- Job: the fixed column of a small desktop robot arm. It holds the base motor, shaft up, and carries everything above. 20 a year.
- Datum: motor axis and underside, z = 0; angles from +x.
- Below: a flat base with a square pilot, 42.5 mm across and 1 mm high, with 3 mm corner chamfers; M3 threads at radius 33.5, at 0, 90 and 180°.
- Motor: NEMA 17, 42.3 mm square, 40 long, mounting face at z = 41.5; four M3 threads 4.5 deep on a 31 mm square, pilot Ø22 × 2. Its socket sticks out 5 mm at 270°, near the bottom, and must stay reachable.
- Above: a Ø79 deck at z = 49, with M3 screws at radius 33.5 every 90° and a slot for a Ø3 pin at 225°. A Ø34 hub flange turns down to z = 47.5. Above the flange sits a 6806 bearing, whose Ø42 outer ring stands on the column at z = 49.
- A 1.6 mm lead passes down at radius 27.5, 80°.
- Bench screws outside limit it to Ø86.
- Load: 0.85 N m tilt, 0.42 N m torque; motor at up to 60 °C.

The column has to stay stiff next to a 60 °C motor and still let air and a plug in. I print it in PETG, which holds at that temperature where PLA softens.

Four windows, about 44 mm wide, leave a post at each corner of the motor. They cool it and open the way to its socket. The floor is a 3 mm ring with a 43 mm square opening, so the motor goes in from below and the base's pilot fits the same opening. A notch at 270° lets the socket pass. A fourth floor screw there would stand in the plug's way, so there are three.

The top plate is 7.5 mm thick over the motor. Counterbores leave 4 mm under the motor screws, so M3 × 8 screws enter the motor by 4 mm and don't bottom. A Ø36 recess, 2 mm deep, clears the turning flange.

It prints with the top plate on the bed, so the motor's seat comes out as a clean upper face. The floor ring stands on supports. So does the roof of the Ø36 recess, which overhangs by 7 mm; it must be cleaned well, as the flange turns 0.5 mm from it.

The part in CadQuery (millimetres):

```python
"""Motor cylinder. Its underside lies at z = 9 here, so each z is 9 more than in the brief."""

import math
import cadquery as cq

PLAY = 0.2  # round the motor's pilot, on the diameter
LEAD = 0.4  # lead-in chamfers
M3_CLEAR = 3.4
M3_BORE = 6.2
INSERT_D = 4
DOWEL_SEAT = 2.98
DOWEL_L = 10
B6806 = (30, 42, 7)
LAND = {B6806: 34}  # shoulders that touch the inner ring only
MOTOR_S = 42.3
MOTOR_PITCH = 31
MOTOR_PILOT = 22
MOTOR_GRIP = 4
SOCKET_OUT = 5
MOTOR_HOLES = [(a * MOTOR_PITCH / 2, b * MOTOR_PITCH / 2) for a in (-1, 1) for b in (-1, 1)]
PLINTH_Z = 9
CYLINDER_D, FLOOR_Z, WINDOW_W, WINDOW_Z, POST_CORNER = 79, 12, 45, 54.5, 20
FLOOR_OPENING = 43
BASE_MOTOR_Z = 50.5
CYLINDER_Z = 58
RING_R = 33.5
FLOOR_SCREWS, DECK_SCREWS = (0, 90, 180), (0, 90, 180, 270)
DECK_DOWEL_AT, DECK_DOWEL_Z = 225, 60.6  # in a radial slot: it only clocks the deck, which the lower bearing centres on the motor's shaft
HUB_Z = 56.5
LEAD_HOLE_R, LEAD_HOLE_AT, LEAD_HOLE_D = 27.5, 80, 2.6


def polar(r, angle):
    return r * math.cos(math.radians(angle)), r * math.sin(math.radians(angle))


def ring_of(r, angles):
    return [polar(r, a) for a in angles]


def level(z):
    return cq.Workplane("XY", origin=(0, 0, z))


def motor_square(across, z, height):
    return level(z).rect(across, across).extrude(height).edges("|Z").chamfer(3)


cylinder = level(PLINTH_Z).circle(CYLINDER_D / 2).extrude(CYLINDER_Z - PLINTH_Z)

# four windows
side = [(POST_CORNER, -POST_CORNER), (CYLINDER_D / 2 + 1, -WINDOW_W / 2), (CYLINDER_D / 2 + 1, WINDOW_W / 2)]
outline = side + [(-y, x) for x, y in side] + [(-x, -y) for x, y in side] + [(y, -x) for x, y in side]
windows = level(FLOOR_Z).polyline(outline).close().extrude(WINDOW_Z - FLOOR_Z)
cylinder = (
    cylinder.cut(windows)
    .edges("|Z")
    .filter(lambda e: FLOOR_Z < e.Center().z < WINDOW_Z and math.hypot(e.Center().x, e.Center().y) > RING_R)
    .chamfer(LEAD)
)

# NEMA 17 seat
seat = (
    cq.Workplane("XZ")
    .polyline([(0, BASE_MOTOR_Z), (RING_R + 1.5, BASE_MOTOR_Z), (CYLINDER_D / 2 - LEAD, WINDOW_Z), (0, WINDOW_Z)])
    .close()
    .revolve(360, (0, 0, 0), (0, 1, 0))
)
cylinder = cylinder.union(seat)

# the motor and its socket pass the floor
socket = level(PLINTH_Z).center(0, -MOTOR_S / 2).rect(15, 2 * SOCKET_OUT + 1).extrude(FLOOR_Z - PLINTH_Z)
cylinder = cylinder.cut(motor_square(FLOOR_OPENING, PLINTH_Z, FLOOR_Z - PLINTH_Z)).cut(socket)

pilot_d = MOTOR_PILOT + PLAY
cylinder = (
    cylinder.copyWorkplane(cq.Workplane(cq.Plane((0, 0, BASE_MOTOR_Z), (1, 0, 0), (0, 0, -1))))
    .pushPoints([(0, 0)])
    .cskHole(pilot_d, pilot_d + 2 * LEAD, 90, CYLINDER_Z - BASE_MOTOR_Z)
)

cylinder = (
    cylinder.copyWorkplane(level(CYLINDER_Z))
    .pushPoints(MOTOR_HOLES)
    .cboreHole(M3_CLEAR, M3_BORE, CYLINDER_Z - BASE_MOTOR_Z - MOTOR_GRIP, CYLINDER_Z - BASE_MOTOR_Z)
    .pushPoints([(0, 0)])
    .hole(LAND[B6806] + 2, CYLINDER_Z - HUB_Z + 0.5)  # room for the hub's flange
    .pushPoints(ring_of(LEAD_HOLE_R, [LEAD_HOLE_AT]))
    .hole(LEAD_HOLE_D, CYLINDER_Z - BASE_MOTOR_Z)
    .pushPoints(ring_of(RING_R, DECK_SCREWS))
    .hole(INSERT_D, CYLINDER_Z - BASE_MOTOR_Z)
    .pushPoints(ring_of(RING_R, [DECK_DOWEL_AT]))
    .cskHole(DOWEL_SEAT, DOWEL_SEAT + 2 * LEAD, 90, CYLINDER_Z - DECK_DOWEL_Z + DOWEL_L)
)

cylinder = (
    cylinder.copyWorkplane(level(FLOOR_Z))
    .pushPoints(ring_of(RING_R, FLOOR_SCREWS))
    .hole(M3_CLEAR, FLOOR_Z - PLINTH_Z)
)

result = cylinder
```
